Two of these hold a wall lamp's cover plate and are the only fasteners seen on its front. Each goes on an M4 steel stud that stands 5 mm proud of the plate's face, through a 4.5 mm hole. It must pull the plate down with about 360 N, so that a sideways knock on the lamp does not lift it, and the installer tightens it by hand without marking the bright finish. The stud's end must not show. Dry room, 8,000 a year.

A closed, smooth nut hides the stud and leaves no corners for a spanner to mark. It is turned from C360 brass bar, which cuts cleanly and takes chrome well.

To reach 360 N on M4 takes about 0.2 x 360 x 4 mm = 0.29 N·m. On an 11 mm barrel that is 26 N of friction at each side. A dry cloth on chrome, at a friction coefficient of about 0.25, would need a pinch of 105 N, more than most fingers can give. A rubber glove, at about 0.7, needs 37 N, a firm pinch, and does not mark the chrome either; so the installer tightens the nut in a rubber glove.

The thread is 7.1 mm deep, so the 5 mm stud leaves 2.1 mm spare and the nut clamps the plate before it bottoms. The drill goes to 8.2 mm, and its point about 1 mm further, which leaves 0.8 mm of crown in the 10 mm length. The outer edge is rounded to 2.5 mm.

The part in OpenSCAD (millimetres):

```openscad
// Cap nut.

$fn = 96;

stud_d = 4;
stud_pitch = 0.7;
cap_nut_d = 11;
cap_nut_l = 10;
cap_nut_round = 2.5;
cap_nut_tap = 7.1;
cap_nut_drill = 8.2;

eps = 0.01;

// A tapped hole from z = 0 down, with its tap drill.
module tapped(d, pitch, depth, drilled) {
    drill_r = (d - pitch) / 2;
    rotate_extrude()
        polygon([
            [0, eps],
            [d / 2, eps],
            [d / 2, -depth],
            [drill_r, -depth],
            [drill_r, -drilled],
            [0, -drilled - drill_r / tan(59)],
        ]);
}

// A cylinder from z = 0 up, with its top edge rounded.
module rounded_cylinder(d, h, r) {
    steps = $fn / 4;
    rotate_extrude()
        polygon(concat(
            [[0, 0], [d / 2, 0]],
            [for (i = [0 : steps])
                let (a = 90 * i / steps)
                [d / 2 - r + r * cos(a), h - r + r * sin(a)]],
            [[0, h]]
        ));
}

module nut() {
    difference() {
        rounded_cylinder(cap_nut_d, cap_nut_l, cap_nut_round);
        rotate([180, 0, 0])
            tapped(stud_d, stud_pitch, cap_nut_tap, cap_nut_drill);
    }
}

nut();
```
